Eight LEDs should appear as one soft glowing ring behind a toy robot's smoked, curved visor, and this part spreads their light. It is glued into an opaque oval well 20.6 mm wide and 22 mm high, around a central core 12.6 × 14 mm; the LEDs shine through 2.8 mm holes in the well's floor, on an oval 16.6 × 18 mm, and the visor's backing surface lies about 6 mm ahead of the floor at the outer side and 15 mm at the inner side. The visor and the well's frame take most of a push from outside, so the part sees little load, and the left eye needs 50,000 a year.

To blend eight points, the diffuser should stand as far from them as the well allows. I put a 1.2 mm face right at the front, following the visor's curve, and carry it on a skirt that stands on the well's floor. The space between stays empty for the light to spread, except that the skirt's foot covers the outer 0.9 mm of each LED hole, about a quarter of its area.

Diffusing polycarbonate suits this: it scatters light, and moulding gives the curved face in one shot. The skirt is about 1 mm thick at its foot and 1.2 to 1.6 mm at the face. It tapers at twice the normal draft, so the ring drops into the well easily, and the gap round it shrinks from 0.33 mm at the foot to between 0.13 and 0.27 mm at the front, where it would show. Round the core there is only 0.1 mm of play, so the core centres the ring.

The LEDs are about 7 mm apart, but the outer side has only some 5 mm of air. The glow will be least even there, and needs a lit sample to judge. The sample must also show whether the light that enters the skirt's foot draws a bright line round the ring's outer edge.

CAD program (CadQuery, mm):

```python
"""Left eye ring, drawn in its place in the egg-shaped robot.

The origin is on the robot's upright axis at ground level; z is up, -y forward, +x toward the eye's outer side.
The well's floor is at y = -31.4.
"""

import math
import cadquery as cq

WALL = 2.2  # shells
RIB = 1.2
DRAFT = 0.75  # degrees
SLOPE = math.tan(math.radians(DRAFT))
PLAY = 0.1  # a side, between pieces that locate each other
FILM = 0.04  # between curved faces that lie on each other
HEIGHT = 110
RADIUS = 54
SEAM = 37
DOME = [(0, HEIGHT), (20, HEIGHT), (45, 98), (RADIUS, 73), (RADIUS, SEAM)]
EYE_X, EYE_Z, EYE_OUT, EYE_IN = 19, 70, (10.3, 11), (6.3, 7)  # half width, half height
EYE_FLOOR_Y = -31.4


def inside(poles, depth):
    """The curve that runs depth inside a Bezier outline."""
    curve = cq.Edge.makeBezier([cq.Vector(r, z, 0) for r, z in poles])
    spots = [(curve.positionAt(k / 24), curve.tangentAt(k / 24)) for k in range(25)]
    points = [p + cq.Vector(t.y, -t.x, 0) * depth for p, t in spots]
    return cq.Workplane("XZ").spline(points, tangents=[spots[0][1], spots[-1][1]], scale=False)


def dome(depth):
    """The egg above its seam."""
    return inside(DOME, depth).lineTo(0, SEAM).close().revolve(360, (0, 0), (0, 1))


def eye_room(half, grow, way, back=EYE_FLOOR_Y):
    """An oval through the left eye, from y = back forward; it widens to the front by way times the draft."""
    rear, front = [grow + way * (EYE_FLOOR_Y - y - 10) * SLOPE for y in (back, -RADIUS)]
    return (
        cq.Workplane("XZ", origin=(EYE_X, back, EYE_Z))
        .ellipse(half[0] + rear, half[1] + rear)
        .workplane(offset=back + RADIUS)
        .ellipse(half[0] + front, half[1] + front)
        .loft(ruled=True)
    )


PANEL = WALL + 2 * FILM  # depth of the ring's front under the robot's outer skin


def make_left_ring():
    """A diffuser close behind the visor, whose skirt stands on the floor of its well."""
    hollow = eye_room(EYE_OUT, -1.6, -1, EYE_FLOOR_Y + 1).intersect(dome(PANEL + RIB))
    return (  # the mould's fine dot texture is not drawn
        eye_room(EYE_OUT, -2 * PLAY, 2)
        .intersect(dome(PANEL))
        .cut(hollow)
        .cut(eye_room(EYE_IN, PLAY, -1, EYE_FLOOR_Y + 1))
    )


result = make_left_ring()
```
